Air must not leak over the top of the air shower's doors. We need the seal that runs along the frame's head, between the shut leaf and the door stop.

- The stop is a flat strip that hangs 16 mm down from the head's underside. Its face is 7 mm from the leaf's inner face when the door is shut.
- The leaf's upper edge is 5 mm below the head.
- At both ends the seal meets the upright seals of the jambs, which have the same section. Their outer edges are 711.5 mm apart, and the corners must be closed.

The door shuts by a closer of 13 N m, and the seals on jambs and head together may use a fifth of that. The leaf may stand a millimetre off its place. Daily wiping with 70% isopropanol, 5 to 40 °C. There are two doors to a booth and 500 booths a year.

A lip suits a weak closer better than a bulb, because it bends instead of being crushed. The section is a V of 0.8 mm EPDM: one leg, 7.8 mm wide with the rounded fold, is glued on the stop by its flat 6.5 mm, and the other leans up to 8.5 mm. The shut leaf bends it down to 7. If the leaf stands 1 mm off, the lip still touches with 0.5 mm to spare.

The fold's rounded back lies 7.2 mm below the head, 2.2 mm below the leaf's edge, so the whole lip is behind the leaf and the glued leg stays on the 16 mm stop. The V opens toward the chamber, and any overpressure there presses the lip on the leaf.

The section is constant, so it is extruded and cut to 711.5 mm along its outer edge, the rounded back of the fold. The program's 716 mm runs between the sharp corners, before the rounding takes 2.2 mm off each end. Both ends are mitred at 45 degrees to close the corners with the upright seals. EPDM stands up to isopropanol. The closing force is still to be tested.

CAD program (FreeCAD, mm):

```python
"""Cross seal, lying with its glued face on z = 0.

y runs down from the fold's sharp corner, 5 mm below the head, and z from the stop toward the leaf.
"""

import math

import FreeCAD as App
import Part
from FreeCAD import Vector

PASSAGE = 800
FRAME_W = 35
FRAME_GAP = 2
FRAME_SPAN = PASSAGE - 2 * FRAME_GAP
REVEAL_W = FRAME_SPAN - 2 * FRAME_W
SEAL_IN, SEAL_W, SEAL_H, SEAL_T = 5, 10, 8.5, 0.8  # a lip, bent down to 7 by a fifth of the closer's 13 N m


def seal_lip(x):
    """V section of a door seal, lying on its glued leg."""
    r = 0.5
    slope = math.atan2(SEAL_H, SEAL_W)
    bend = Vector(x, (r + SEAL_T) / math.tan(slope / 2), r + SEAL_T)
    lip = Vector(0, -math.sin(slope), math.cos(slope))
    middle = Vector(0, -math.cos(slope / 2), -math.sin(slope / 2))
    leg = Vector(0, 0, -1)

    outer = [bend + way * (r + SEAL_T) for way in (lip, middle, leg)]
    inner = [bend + way * r for way in (leg, middle, lip)]
    lip_end = Vector(x, SEAL_W, SEAL_H)
    leg_end = Vector(x, SEAL_W, 0)
    edges = [
        Part.LineSegment(lip_end, outer[0]),
        Part.Arc(*outer),
        Part.LineSegment(outer[2], leg_end),
        Part.LineSegment(leg_end, leg_end - leg * SEAL_T),
        Part.LineSegment(leg_end - leg * SEAL_T, inner[0]),
        Part.Arc(*inner),
        Part.LineSegment(inner[2], lip_end - lip * SEAL_T),
        Part.LineSegment(lip_end - lip * SEAL_T, lip_end),
    ]
    return Part.Face(Part.Wire([edge.toShape() for edge in edges]))


length = REVEAL_W - 2 * SEAL_IN
section = seal_lip(-length / 2 - 1)
member = section.extrude(Vector(length + 2, 0, 0))

# both ends are mitred at 45 degrees
mitre = Part.Face(Part.makePolygon([
    Vector(-length / 2, 0, -1),
    Vector(length / 2, 0, -1),
    Vector(0, length / 2, -1),
    Vector(-length / 2, 0, -1),
])).extrude(Vector(0, 0, SEAL_H + 2))

result = member.common(mitre)
Part.show(result)
```
